Wanted: the distance piece between the two taper roller bearings on a truck's drive wheel shaft. A shaft nut pulls both inner rings against it, so that the bearing play is set by length and not by feel. Reckon with 30 kN from the nut.

The shaft is 50.015 mm in diameter. With the play right, the facing ends of the inner rings are 36.5 mm apart. A pack of shims, nominally 1 mm and built from rings of 0.1 to 0.5, goes in at one end. The inner rings' end faces are 59.8 mm in outside diameter; just beyond that run cages and rollers. Everything turns together in gear oil. One per truck, 200 a year.

The nut should stop dead against this ring, so it must be stiff and its ends square. I turn it from C45 and leave it unhardened.

Its length is 36.5 - 1 = 35.5 mm. The shims take up the spread of bearings and housing, and the ring itself never needs fitting.

A bore of 50.2 mm slides over the bearing seat with about 0.2 mm of play. The outside is 58 mm, just under the 59.8 mm end faces, so it supports the rings almost fully and can't touch a cage. Chamfers of 0.5 mm leave an end face from 51.2 to 57 mm, or 493 mm². The nut's 30 kN press it with 61 MPa, well below yield.

The model, in CadQuery:

```python
"""Cone spacer."""

import cadquery as cq

CUP_X = (47, 80)
GEAR_SHIM = 1  # nominal thickness of the shim pack at one end of the ring


def ring_piece(bore, outside, length, chamfer=0.5):
    return (
        cq.Workplane("XY")
        .circle(outside / 2)
        .circle(bore / 2)
        .extrude(length)
        .edges("%CIRCLE")
        .chamfer(chamfer)
    )


CONE_X = (CUP_X[0] - 21.75, CUP_X[1] + 21.75)  # backs of the 30210 cones
CONE_GAP = CONE_X[1] - CONE_X[0] - 2 * 20


def make_cone_spacer():  # the shaft nut is tightened solid against it, through the inner ring
    return ring_piece(50.2, 58, CONE_GAP - GEAR_SHIM)


result = make_cone_spacer()
```
